Sixty fingertips a year are needed for see-through model hands, three to a hand. Each hinges upward by 60° on a rubber strip 3.0 mm wide and 0.8 mm thick, which it holds from 1.0 to 5.0 mm past the joint's axis, underside 1.0 mm above the flat back, with a 1.2 mm hole at mid-length; at full curl it stops on the next bone's face, which leans 30° and reaches 3.9 mm up. A 2 × 0.5 mm strap that curls the finger ends here: it pulls back toward the wrist with up to 13 N, and its length must be set, and later taken up, by hand.

The strap's length has to be adjustable at the bench, so the fingertip gets a low hoop to tie it to. It is printed in one with the pad, in tough translucent resin, because a separate anchor would need its own joint in a part 5.8 mm wide.

The hoop is 1.6 mm thick and leaves 1 mm above the pad, enough for the 0.5 mm strap. I keep it low because the pull bends its two legs: 13 N × 1.8 mm / 2 / 0.40 mm³ = 29 MPa. That is a hard pull on a finger held flat, and I would test it.

The pad is 8.2 mm long. The slot for the rubber strip ends at 5.2 mm, which leaves 3 mm of tip ahead of it. A port in the back meets the strip's hole, so glue sets there as a pin.

At the joint a 0.9 mm lug carries the stop face up to 3.9 mm, to meet the neighbour's over its full height.

The model, in CadQuery:

```python
"""Finger distal pad."""

import math
import cadquery as cq

BONE_T = 3.0
EDGE_R = 1.0

# Narrow neck
NECK_W = 3.0
FREE = 2.0  # the length that bends
CURL = 60  # the joint's range
WAIST = 3.0  # width over which the two bones butt
TONGUE = 4.0  # its length in the bone ahead
EYE = 1.2  # the hole in the middle of each tongue
CORNER = 0.5  # radius of a tongue's corners, its lead-in

NECK_T, NECK_Z = 0.8, 1.0  # thickness, and height of the underside
HEEL_T = 0.6  # under each neck and 0.4 clear of it the bones butt, and keep a loaded digit from folding backward
NOSE_T = 0.6  # over each neck two bevelled noses meet at full curl
LUG_H, LUG_L = 0.9, 1.6  # under the tendon, a lug carries an end joint's nose higher, so that the stop spares the narrow neck
JOINT_W, JOINT_OVER = 16, 3  # reach of the cut that shapes a bone's end, across it and past it
JOINT_TOP = 5.0
GLUE_GAP, EDGE_GAP = 0.2, 0.1  # on each broad face and behind the tongue; at each edge
VENT_D, VENT_ASIDE = 0.8, 0.8  # at the slot's blind end
LIP_L = 0.4  # a lip in the roof at the mouth dams the glue, and bears the curling neck so that the bond is not peeled
PIP_AT, PIP_IN, PIP_R = 2.0, 0.45, 0.5  # two pips on the floor keep the gap: from the mouth, from the tongue's edges, radius
SLOT_TILT = 4  # both slots rise inward, so lips and pips bend the neck by about 5 degrees and it presses the open digit onto its heels
TENDON_W = 2.0
FOOT_Z, FOOT_SWELL = 1.7, 0.2  # each leg ends in a lump within the bone's thickness
ANCHOR_D, ANCHOR_SPAN, ANCHOR_FEET = 1.6, 4.2, 3.2  # feet from the tip
ANCHOR_ROOM = 1.0

LENGTH = 8.2  # from its axis to the fingertip
WIDTH = 5.8
BASE_R, TIP_R = 2.4, 2.6


def axis_z():
    """A neck bends in an arc. Turned about this height, a bone lies where that arc puts it, both open and at full curl."""
    half, bent = math.radians(CURL / 2), math.radians(CURL + 2 * SLOT_TILT)
    rise = FREE * (math.sin(bent / 2) / bent - math.cos(half) / 2) / math.sin(half)
    return NECK_Z + NECK_T / 2 + rise


def bevel(z):
    """The point at this height on the face of a nose, with x into the bone."""
    return (z - axis_z()) * math.tan(math.radians(CURL / 2)), z


def pad_outline():
    """An oval of four tangent arcs: base, tip and two flanks. It runs past its axis until it is as wide there as the waist."""
    start, end = math.sqrt(BASE_R**2 - (WAIST / 2) ** 2) - BASE_R, LENGTH
    base, tip, half = start + BASE_R, end - TIP_R, WIDTH / 2
    base_swell, tip_swell, apart = half - BASE_R, half - TIP_R, tip - base
    k = base_swell * (apart**2 + tip_swell * (base_swell - tip_swell))
    belly = k / (base_swell * apart + math.sqrt((base_swell * apart) ** 2 + (tip_swell - base_swell) * k))
    flank_centre = cq.Vector(base + belly, (base_swell**2 - belly**2) / (2 * base_swell))
    p, q = (cq.Vector(x, 0) + (cq.Vector(x, 0) - flank_centre).normalized() * r for x, r in ((base, BASE_R), (tip, TIP_R)))
    return (
        cq.Workplane("XY")
        .moveTo(p.x, -p.y)
        .threePointArc((start, 0), (p.x, p.y))
        .threePointArc((base + belly, half), (q.x, q.y))
        .threePointArc((end, 0), (q.x, -q.y))
        .threePointArc((base + belly, -half), (p.x, -p.y))
        .close()
    )


def arch(span, feet, ahead, d, room):
    """Two legs and a half round in a leaning plane, with a lump at each foot."""
    side, rise = span / 2, BONE_T + room + d / 2 - FOOT_Z
    crown = math.hypot(ahead, rise)
    knee = crown - side
    path = (
        cq.Workplane(cq.Plane(origin=(feet, 0, FOOT_Z), xDir=(0, 1, 0), normal=(rise, 0, -ahead)))
        .moveTo(-side, 0)
        .lineTo(-side, knee)
        .threePointArc((0, crown), (side, knee))
        .lineTo(side, 0)
        .wire()
        .val()
    )
    hoop = (
        cq.Workplane(cq.Plane(origin=(feet, -side, FOOT_Z), xDir=(0, 1, 0), normal=(ahead, 0, rise)))
        .circle(d / 2)
        .sweep(path)
    )
    lumps = (
        cq.Workplane("XY", origin=(feet, 0, FOOT_Z))
        .pushPoints([(0, -side), (0, side)])
        .sphere(d / 2 + FOOT_SWELL)
    )
    return hoop.union(lumps)


def slot():
    """The room for one tongue and its glue, from the mouth inward, with its port and vent."""
    def floor(x, above=0):
        return x, NECK_Z - GLUE_GAP + x * math.tan(math.radians(SLOT_TILT)) + above

    depth, lip, roof = TONGUE + GLUE_GAP, GLUE_GAP + NECK_T, 2 * GLUE_GAP + NECK_T
    pip_y = NECK_W / 2 - PIP_IN
    pips = (
        cq.Workplane("XY", origin=(PIP_AT, 0, floor(PIP_AT, GLUE_GAP - PIP_R)[1]))
        .pushPoints([(0, -pip_y), (0, pip_y)])
        .sphere(PIP_R)
    )
    room = (
        cq.Workplane("XZ")
        .polyline([floor(0), floor(depth), floor(depth, roof), floor(LIP_L, roof), floor(LIP_L, lip), floor(0, lip)])
        .close()
        .extrude(NECK_W / 2 + EDGE_GAP, both=True)
        .edges("|Z").edges(">X")
        .fillet(CORNER + EDGE_GAP)
        .cut(pips)
    )
    for x, y, d in ((TONGUE / 2, 0, EYE), (depth, VENT_ASIDE, VENT_D)):
        room = room.union(cq.Workplane("XY").moveTo(x, y).circle(d / 2).extrude(floor(x, lip)[1]))
    return room


def joint_end():
    """What is cut from a bone's end, with x into the bone: heel, relief, room for the neck to bend and nose, which lead into the slot."""
    mouth, sill = FREE / 2, NECK_Z - GLUE_GAP
    return (
        cq.Workplane("XZ")
        .polyline([
            (-JOINT_OVER, 0), (0, 0), (0, HEEL_T), (mouth - (sill - HEEL_T), HEEL_T), (mouth, sill), (mouth, NECK_Z + NECK_T),
            bevel(BONE_T - NOSE_T), bevel(BONE_T), (bevel(BONE_T)[0], JOINT_TOP), (-JOINT_OVER, JOINT_TOP),
        ])
        .close()
        .extrude(JOINT_W / 2, both=True)
        .union(slot().translate((mouth, 0, 0)))
    )


def stop_lug():
    """The face of a nose, carried on above the bone, with a round back. It is as wide as the tendon that covers it."""
    foot, crest = bevel(BONE_T), bevel(BONE_T + LUG_H)
    back_r, half = (LUG_L**2 + LUG_H**2) / (2 * LUG_H), math.atan2(LUG_H, LUG_L)
    return (
        cq.Workplane("XZ")
        .moveTo(*foot)
        .lineTo(*crest)
        .threePointArc(
            (crest[0] + back_r * math.sin(half), crest[1] - back_r * (1 - math.cos(half))),
            (crest[0] + LUG_L, BONE_T),
        )
        .close()
        .extrude(TENDON_W / 2, both=True)
    )


blank = pad_outline().extrude(BONE_T).faces(">Z").edges().fillet(EDGE_R)
anchor = arch(ANCHOR_SPAN, LENGTH - ANCHOR_FEET, ANCHOR_FEET - ANCHOR_D / 2, ANCHOR_D, ANCHOR_ROOM)

result = blank.union(anchor).union(stop_lug()).cut(joint_end())
```
